- Top cover of a benchtop water purifier; it comes off for service and keeps splashes out.
- Datum: the ledges it rests on (z = 0), mid-width (x = 0), the rear wall's outer face (y = 0, forward positive).
- Cabinet faces it must pass over: left x = -124, right x = 123, front frame y = 202.
- The closed door's rim lies at y = 205, and the lid must not touch it.
- The right panel's folded lips end at z = -14.6. The lid also traps this panel, which otherwise lifts out.
- One M4 thumb screw enters a threaded hole in the rear wall at x = 0, z = -8.
- All surfaces carry about 0.07 mm of paint.
- Wiped with 70% ethanol; 2,000 a year.

One screw has to hold the lid, so its shape does the rest: an upturned tray of 1 mm steel, folded on four sides and powder-coated. It measures 251.2 x 205.2 mm outside and drops over the cabinet with 0.6 mm to spare at the left and 1.6 mm at the right.

The thumb screw pulls the rear skirt flat against the wall, so all the play from front to back ends up at the front. There the skirt's inner face stands 1.2 mm off the frame, and its outer face stays 0.8 mm behind the door's rim.

The skirt is 15 mm deep overall and ends 14 mm below the ledges, 0.6 mm above the right panel's lips. That is deep enough to hold the panel's top edge and to take the screw 8 mm down. The hole is 4.5 mm, which leaves the M4 screw about 0.2 mm a side once painted. The lid can stand about 1.5 mm off to one side, so it is slid across by hand until the screw finds its thread. Bends have a 1 mm inner radius, with 0.5 mm gaps at the corners.

The model, in OpenSCAD:

```openscad
// Lid. The thumb screw draws its rear lip against the wall, so its play lies at the front.
// Drawn in its place on the cabinet: z = 0 is the bench, and the ledges lie at z = 395.
// Here y runs rearward, and the rear wall's outer face lies at y = 203.

$fn = 96;

CLEAR_M4 = 4.5;
WIDTH = 250;
DEPTH = 204;
HEIGHT = 396;
// thickness, outer bend radius, room between coated panels, and between folded legs
SHEET = 1;
BEND = 2;
PLAY = 0.6;
CORNER_GAP = 0.5;
LID_H = 15;
LID_SCREW_Z = 387;

// A bend of inner radius t and its leg, on a sheet's outer edge at x = 0; wings lengthen the leg to close a corner.
module flange(length, height, wing = 0, t = SHEET) {
    rotate([90, 0, 0]) {
        linear_extrude(length, center = true) {
            intersection() {
                translate([0, 2 * t]) difference() {
                    circle(2 * t);
                    circle(t);
                }
                square(2 * t);
            }
            // roots of the bend in the sheet and in the leg
            translate([-t, 0]) square(t);
            translate([t, 2 * t]) square(t);
        }
        linear_extrude(length + 2 * wing, center = true)
            translate([t, 2 * t]) square([t, height - 2 * t]);
    }
}

module tray(length, width, height) {
    translate([0, 0, SHEET / 2])
        cube([length - 2 * BEND, width - 2 * BEND, SHEET], center = true);
    for (a = [0, 180]) {
        rotate([0, 0, a]) translate([length / 2 - BEND, 0, 0])
            flange(width - 2 * BEND, height, BEND);
        rotate([0, 0, a + 90]) translate([width / 2 - BEND, 0, 0])
            flange(length - 2 * BEND, height, SHEET - CORNER_GAP);
    }
}

module lid() {
    difference() {
        translate([0, DEPTH / 2 - PLAY, HEIGHT]) rotate([180, 0, 0])
            tray(WIDTH + 2 * PLAY, DEPTH + 2 * PLAY, LID_H);
        translate([0, DEPTH, LID_SCREW_Z]) rotate([90, 0, 0])
            cylinder(h = 4 * SHEET, d = CLEAR_M4, center = true);
    }
}

lid();
```
